A quartz-glass window, 70 mm across and 6.35 mm thick, has to be held vacuum-tight above a stainless flange through bakes to 150 °C, and this part joins the two. Taking the floor of the flange's socket as zero, the socket is 70.2 mm across and 0.5 mm deep with a 69.4 mm opening in its floor, and the flange's bore above it is 75.8 mm up to 4 mm; the window's underside lies at 5.45 mm, on 0.45 mm of tin-silver solder, which is supplied as a ring 72.1 mm outside and 70.1 mm inside and melts at 221 °C. The atmosphere presses the window down with 390 N, at least 60 mm of view must stay clear, and 400 pieces are made a year.

Glass grows 0.5 ppm/K and the flange 17, so I choose Kovar at 5.5, and make it thin enough to give. The wall is 0.4 mm in cup, ledge and neck. Even there the neck carries 390 N over 86 mm², only 4.5 MPa.

The cup is 72.2 mm inside to take the solder ring, with its ledge 5 mm up. It ends at 12 mm, 0.2 mm above the glass. The neck's bore is 68.3 mm, which leaves a ledge under the glass's edge and more view than asked. Inside and outside radii share a centre at the cup's lower corner and where the ledge turns into the neck, so the wall stays even. The foot is 70.15 mm across and 0.5 mm thick, and sits flat to close the weld seam.

At 400 a year a drawing die doesn't pay. I turn it from tube, boring while the wall is thick and thinning it from outside afterwards. Nickel plate lets the solder wet it and stops rust.

The model, in OpenSCAD:

```openscad
// Sleeve.

$fn = 360;

FINE_EDGE = 0.1;  // edges and corners on thin walls
CORNER_R = 0.5;  // free inside corners
WELD_Z = 8;  // from the flange's underside up to the socket's floor, where the sleeve's foot shuts the seam; that floor is z = 0 in this model
SOCKET_D = 70.2;
VIEW_D = 68.3;
HEIGHT = 20;  // of the whole viewport
CUP_D = 73;
CUP_H = 7.4;
WALL = 0.4;  // cup, ledge and neck alike: thin enough to follow the glass
SEAT_R = 0.4;  // the cup's inside corner
FOOT_H = 0.5;
FOOT_PLAY = 0.05;  // in the socket, behind the seam
SLEEVE_H = HEIGHT - WELD_Z;
FOOT_D = SOCKET_D - FOOT_PLAY;
NECK_D = VIEW_D + 2 * WALL;
SEAT_D = CUP_D - 2 * WALL;
SEAT_DEPTH = CUP_H - WALL;
CUP_R = SEAT_R + WALL;
LEDGE_R = CORNER_R + WALL;
ARC_STEPS = 12;  // segments per rounded corner

cup_z = SLEEVE_H - CUP_H;
ledge_z = SLEEVE_H - SEAT_DEPTH;

// Points of an arc round [x, z], from angle a to angle b
function arc(x, z, r, a, b) =
    [for (i = [0 : ARC_STEPS])
        let (t = a + (b - a) * i / ARC_STEPS)
        [x + r * cos(t), z + r * sin(t)]];

module profile() {
    polygon(concat(
        // Foot
        [
            [VIEW_D / 2 + FINE_EDGE, 0],
            [FOOT_D / 2 - FINE_EDGE, 0],
            [FOOT_D / 2, FINE_EDGE],
            [FOOT_D / 2, FOOT_H]
        ],
        // Neck, with a rounded corner at each end
        arc(NECK_D / 2 + CORNER_R, FOOT_H + CORNER_R, CORNER_R, 270, 180),
        arc(NECK_D / 2 + CORNER_R, cup_z - CORNER_R, CORNER_R, 180, 90),
        // Cup
        arc(CUP_D / 2 - CUP_R, cup_z + CUP_R, CUP_R, 270, 360),
        [
            [CUP_D / 2, SLEEVE_H - FINE_EDGE],
            [CUP_D / 2 - FINE_EDGE, SLEEVE_H],
            [SEAT_D / 2 + FINE_EDGE, SLEEVE_H],
            [SEAT_D / 2, SLEEVE_H - FINE_EDGE]
        ],
        // Seat for solder and window
        arc(SEAT_D / 2 - SEAT_R, ledge_z + SEAT_R, SEAT_R, 0, -90),
        // Ledge and clear bore
        arc(VIEW_D / 2 + LEDGE_R, ledge_z - LEDGE_R, LEDGE_R, 90, 180),
        [[VIEW_D / 2, FINE_EDGE]]
    ));
}

// Foot, neck and cup round the clear bore
rotate_extrude()
    profile();
```
